Your part is the bottom of a 15 litre hydraulic oil tank, and also what holds the tank down.

Measure from the cart's centre line and from the tank's front wall. The tank's welded steel walls, 3 mm thick, measure 410 x 155 mm outside. It stands on a sheet saddle that is flat for about 240 mm to each side, and from 5 mm in front of the tank to 5 mm behind it, where a tower begins. The saddle has 9 mm holes for M8 bolts at 220 mm either side, 23 and 137 mm back. It also has 56 mm openings at (60, 105) and (170, 105). There, G3/4 threaded bosses, 40 mm across, are welded under your part, for a suction strainer and a drain plug that screw in from below.

Full, the tank weighs about 30 kg. It must stay oil-tight on a shaking cart. 25 a year.

One plate can be floor and feet at once if it is wider than the tank. I make it 464 mm wide, so a 27 mm lip stands out at each side for the bolts. Their washers then keep 7 mm from the wall, which leaves room for the weld. Front and back reach only 4 mm past the walls: enough for a fillet weld all round, and still 1 mm clear of the tower.

The plate is 4 mm S235. It lies flat on the saddle, so the 30 kg hardly bend it.

Four 11 mm holes for M8 bolts let a tank that has pulled a little in welding still meet the saddle's holes. Two 28 mm holes sit over the bosses. A G3/4 thread is 26.4 mm across, so strainer and plug pass freely, and 5 mm of each boss's face still bears on the plate round the hole.

It is laser-cut in one pass, welded into the tank and powder-coated with it.

The model, in OpenSCAD:

```openscad
// Oil tank base.

$fn = 96;

eps = 0.01;

clear_10 = 11;  // ISO 273
oil_half = 205;
oil_from = 755;
oil_to = 910;
oil_base_t = 4;
oil_lip = 27;
oil_bolts = [for (s = [1, -1], y = [778, 892]) [s * 220, y]];
suction_at = [60, 860];
drain_at = [170, 860];
oil_hole = 28;

oil_depth = oil_to - oil_from;
margin = 4;
corner_r = 4;

module bore(at, d) {
    translate([at.x, at.y - oil_from, -eps])
        cylinder(d = d, h = oil_base_t + 2 * eps);
}

module outline() {
    translate([-oil_half - oil_lip, -margin])
        offset(r = corner_r)
            offset(delta = -corner_r)
                square([2 * (oil_half + oil_lip), oil_depth + 2 * margin]);
}

difference() {
    linear_extrude(oil_base_t)
        outline();

    for (at = oil_bolts)
        bore(at, clear_10);

    for (at = [suction_at, drain_at])
        bore(at, oil_hole);
}
```
